This part takes current from a furnace electrode into a clamped row of graphite plates. Set x outward along the boat, y up and z across, in mm, from the inner lower corner of the first plate's ear.

- First ear: face at z 0, covering x 0 to 40, y 0 to 32.
- Second ear: 2.5 thick, face at z 24.5, covering only x 0 to 18 at the same height.
- Next block in the row: flat face at z 27, covering x 0 to 40. Bear it along its whole length, not just at the ear.
- Clamping rods: 8 diameter, along z, at x 10 and 30, y 9; 375 N together.
- Electrode: arrives along x from outside at y 21, z 16.75. It has a 90° cone 16 across with a 5 × 12 pilot, and floats 2.

480 °C, hydrofluoric acid, no metal; 600 a year.

The electrode's axis runs only 7.75 mm from the second ear's face. A cone seat with a 19 mm mouth, wide enough to catch a floating tip, reaches 1.75 mm past that face. The block therefore needs extra width at its outer end, where the short ear leaves room.

I add a step 15.5 mm long and 2.5 mm high, the ear's own thickness, to a graphite block of 40 × 32 × 24.5 mm. The next block bears on ear and step together: the inner rod clamps the ear, the outer rod the step. Between them 6.5 mm stays open.

The mouth leaves a lip of 0.75 mm at the step's face, which is the weak spot and needs care in handling. Behind the cone a 6 mm bore, ending 20 mm from the face, clears the pilot.

The block is milled, drilled and bored. Then its faces and step are ground, the step to ±0.02 mm so that both joints close.

The model, in build123d:

```python
"""Lower socket block. Its step is as high as the second ear is thick: the next block bears on both ear and step."""

from build123d import *

PLATE_T = 2.5
GAP = 11
PITCH = PLATE_T + GAP
BLOCK_L, BLOCK_H, BLOCK_W = 40, 32, 2 * GAP + PLATE_T
ROD_EDGE, END_ROD_PITCH = 9, 20
SOCKET_D, SOCKET_Y, SOCKET_OFFSET = 19, 21, 9  # 90 degree seats for the furnace's electrode rods
PILOT_D, PILOT_DEPTH = 6, 20  # bore for the electrode's tip
STEP_L = 15.5  # at the block's outer end, beyond the short second ear
END_HOLE = 8.4
BLOCK_HOLES = [(side * END_ROD_PITCH / 2, ROD_EDGE) for side in (-1, 1)]


def block():
    """x outward along the boat, y from the edge next to the rods, z along the rods toward the second ear.

    The origin is midway along and across the block: x 20, y 0, z 12.25 in the brief.
    """
    with BuildPart() as part:
        Box(BLOCK_L, BLOCK_H, BLOCK_W, align=(Align.CENTER, Align.MIN, Align.CENTER))
        with Locations(BLOCK_HOLES):
            Hole(END_HOLE / 2)
    return part.part


def socketed(blank, z):
    with BuildPart() as part:
        add(blank)
        with Locations(Plane.YZ.offset(BLOCK_L / 2)), Locations((SOCKET_Y, z)):
            CounterSinkHole(PILOT_D / 2, SOCKET_D / 2, PILOT_DEPTH, 90)
    return part.part


with BuildPart() as part:
    add(block())
    with BuildSketch(Pos(BLOCK_L / 2, 0, BLOCK_W / 2)):
        Rectangle(STEP_L, BLOCK_H, align=(Align.MAX, Align.MIN))
    extrude(amount=PLATE_T)
    with Locations(BLOCK_HOLES[1]):
        Hole(END_HOLE / 2)

result = socketed(part.part, PITCH - SOCKET_OFFSET)
```
